This block carries a machine table on a 15 mm rail through four rows of twelve loaded 3.175 mm balls, touching at 45 degrees, and takes 17 kN down, up or sideways; we need 300,000 a year. Measured up from its underside and out from the rail's centre plane, the rows lie at 5.4 and 10.4 up, 7.4 out; the balls return at 3.85 and 11.95 up, 13.2 out; the table sits at 23.7, on four M4 threads 5 deep on 26 x 26, against a side face 17 out. Between 0.7 and 7 up the rail narrows at 45 degrees to a waist 10.4 wide; its top lies at 10.7. Plastic caps 39.4 apart bring M2 screws (7.9 up, 11.5 out, reaching in 3.2) and 1.9 pins (16 up, 14 out, 1.8 long), while ball retainers reach 12.8 up in the channel and, under each leg, 1.9 up and 10.9 out, with a 1.55 peg, 1 long, at mid-length, 9.8 out.

Each loaded ball presses with 17,000 / (2 x 12 x 0.707) = 1,000 N, so the raceways must be hard while the threads stay tough. I take 20MnCr5 and carburise only the channel. At this volume the section comes as cold-drawn profile, sawn to length, so everything but the holes and end details runs straight through and the raceways can be ground in line.

The grooves have a 1.635 mm radius, 0.515 of the ball, and ease off by 0.1 mm over the last 1.2 mm at each end. Return bores of 3.4 mm let the balls run freely. The table holes are drilled 8 mm deep, which leaves 2 mm above the upper bores, or 1 mm under a drill's point. A rib between the two raceways of a side helps to keep the balls in. Open rebates under the legs seat the lower retainers. Recesses 0.5 mm deep leave three lands on top, so little is ground, and the reference face stands 0.4 mm proud of the side below it.

The part in CadQuery (millimetres):

```python
"""Body."""

import cadquery as cq
from math import cos, radians, sin

RAIL_W = 15
RAIL_GAP = 0.2  # rib, caps and retainers clear the rail by this
BALL_D, GROOVE_R, CONTACT_ANGLE = 3.175, 1.635, 45  # balls a few microns oversize give the preload; they are drawn nominal
ROW_X, ROW_Y, ROW_MID = 7.4, 2.5, 7.9  # the loaded rows lie ROW_Y above and below ROW_MID
TRACK_D, TURN_R, TURN_TILT = 3.4, 3, 15  # return bores and U-turns
WIDTH, HEIGHT, BODY_L = 34, 23.7, 39.4
MOUNT_PITCH, MOUNT_D, MOUNT_DEPTH, MOUNT_SINK = 26, 4, 5, 4.7
MOUNT_DRILL, MOUNT_DRILL_DEPTH, TAP_LEAD = 3.3, 8, 2.5  # TAP_LEAD: pitches of run-out beyond the full thread
MID_LAND, OUTER_LAND_X, RECESS_DEPTH, RECESS_SLOPE = 5.8, 9.2, 0.5, 0.7
TOP_CHAMFER, FOOT_CHAMFER, END_CHAMFER = 0.8, 1.7, 0.6
DATUM_H, SIDE_RELIEF = 6, 0.4
ROOF, ROOT_R = 12.9, 0.5
RACE_X = 6.9  # the raceways reach this far in, past the contact of a ball at the static rating
REBATE_X, REBATE_H, REBATE_CHAMFER = 11.4, 1.9, 1.1  # an open rebate under each leg seats a lower retainer
ENTRY_L, ENTRY_DROP, BORE_SINK = 1.2, 0.1, 3.8  # eased ends of raceways and return bores
SCREW_X = 11.5
SCREW_D = 2
SCREW_DEPTH, SCREW_DRILL, SCREW_DRILL_DEPTH, SCREW_SINK = 4, 1.6, 6, 2.3
PIN_X = 14
PIN_Y = 16
PIN_HOLE = 2
PIN_HOLE_DEPTH = 2.3
PEG_HOLE = 1.5
MID_PEG_X = 9.8
MID_HOLE_DEPTH = 1.1
RAIL_SIDE = RAIL_W / 2
GROOVE_SHIFT = GROOVE_R - BALL_D / 2  # a groove's centre lies this far from the ball's, along the contact line
BORE_X = ROW_X + 2 * TURN_R * cos(radians(TURN_TILT))
BORE_Y = ROW_Y + 2 * TURN_R * sin(radians(TURN_TILT))
BORES = [(sx * BORE_X, ROW_MID + sy * BORE_Y) for sx in (1, -1) for sy in (1, -1)]
SCREWS = [(s * SCREW_X, ROW_MID) for s in (1, -1)]
PINS = [(s * PIN_X, PIN_Y) for s in (1, -1)]
MOUNT_TAPPED, SCREW_TAPPED = MOUNT_DEPTH + TAP_LEAD * (MOUNT_D - MOUNT_DRILL), SCREW_DEPTH + TAP_LEAD * (SCREW_D - SCREW_DRILL)


def rows(shift=0):
    """Centres of the four loaded rows, moved outward along their contact lines."""
    x, y = ROW_X + shift * cos(radians(CONTACT_ANGLE)), ROW_Y + shift * sin(radians(CONTACT_ANGLE))
    return [(sx * x, ROW_MID + sy * y) for sx in (1, -1) for sy in (1, -1)]


def symmetric(half):
    """A closed outline from the corners of its right half, which run upward."""
    return [*half, *[(-x, y) for x, y in reversed(half)]]


def body_outline():
    """The outer corners of the drawn profile."""
    x, floor = WIDTH / 2, HEIGHT - RECESS_DEPTH
    lands = [(x - TOP_CHAMFER, HEIGHT), (OUTER_LAND_X, HEIGHT), (OUTER_LAND_X - RECESS_SLOPE, floor),
             (MID_LAND / 2 + RECESS_SLOPE, floor), (MID_LAND / 2, HEIGHT)]
    right = [(x - FOOT_CHAMFER, 0), (x, FOOT_CHAMFER), (x, HEIGHT - TOP_CHAMFER)]
    left = [(-x, HEIGHT - TOP_CHAMFER), (-x, HEIGHT - DATUM_H),
            (SIDE_RELIEF - x, HEIGHT - DATUM_H - SIDE_RELIEF), (SIDE_RELIEF - x, FOOT_CHAMFER - SIDE_RELIEF), (FOOT_CHAMFER - x, 0)]
    return [*right, *symmetric(lands), *left]


end = BODY_L / 2
rib = RAIL_SIDE + RAIL_GAP
grooves = rows(-GROOVE_SHIFT)

channel = cq.Workplane("XY").rect(2 * RACE_X, 2 * ROOF).extrude(end).edges("|Z").fillet(ROOT_R)
rebate = cq.Workplane("XY").rect(2 * REBATE_X, 2 * REBATE_H).extrude(end).edges("|Z").fillet(ROOT_R)
end_chamfer = (
    cq.Workplane("YZ")
    .polyline([(HEIGHT - END_CHAMFER, end), (HEIGHT, end), (HEIGHT, end - END_CHAMFER)])
    .close()
    .extrude(WIDTH, both=True)
)
entry = cq.Solid.makeCone(GROOVE_R, GROOVE_R + ENTRY_DROP, ENTRY_L)
entries = (
    cq.Workplane("XY", origin=(0, 0, end - ENTRY_L))
    .pushPoints(grooves)
    .eachpoint(lambda loc: entry.moved(loc), useLocalCoordinates=True)
)

# one half of the length, then its mirror image
body = (
    cq.Workplane("XY")
    .polyline(body_outline())
    .close()
    .extrude(end)
    .cut(channel)
    .cut(rebate)
    .polyline(symmetric([(RACE_X + REBATE_CHAMFER, REBATE_H), (RACE_X, REBATE_H + REBATE_CHAMFER)]))
    .close()
    .cutBlind(end)
    .moveTo(0, ROW_MID)
    .rect(2 * rib, 2 * ROW_Y)
    .cutBlind(end)
    .pushPoints(grooves)
    .circle(GROOVE_R)
    .cutBlind(end)
    .cut(end_chamfer)
    .cut(entries)
)
body = (
    body.copyWorkplane(cq.Workplane("XY", origin=(0, 0, end)))
    .pushPoints(BORES)
    .cskHole(TRACK_D, BORE_SINK, 90)
    .pushPoints(SCREWS)
    .cskHole(SCREW_D, SCREW_SINK, 90, SCREW_TAPPED)
    .pushPoints(SCREWS)
    .hole(SCREW_DRILL, SCREW_DRILL_DEPTH)
    .pushPoints(PINS)
    .hole(PIN_HOLE, PIN_HOLE_DEPTH)
    .mirror("XY", union=True)
)

# mounting holes in the top
body = (
    body.copyWorkplane(cq.Workplane("ZX", origin=(0, HEIGHT, 0)))
    .rarray(MOUNT_PITCH, MOUNT_PITCH, 2, 2)
    .cskHole(MOUNT_D, MOUNT_SINK, 90, MOUNT_TAPPED)
    .rarray(MOUNT_PITCH, MOUNT_PITCH, 2, 2)
    .hole(MOUNT_DRILL, MOUNT_DRILL_DEPTH)
)

# peg holes in the rebates
body = (
    body.copyWorkplane(cq.Workplane("XZ", origin=(0, REBATE_H, 0)))
    .pushPoints([(s * MID_PEG_X, 0) for s in (1, -1)])
    .hole(PEG_HOLE, MID_HOLE_DEPTH)
)

result = body
```
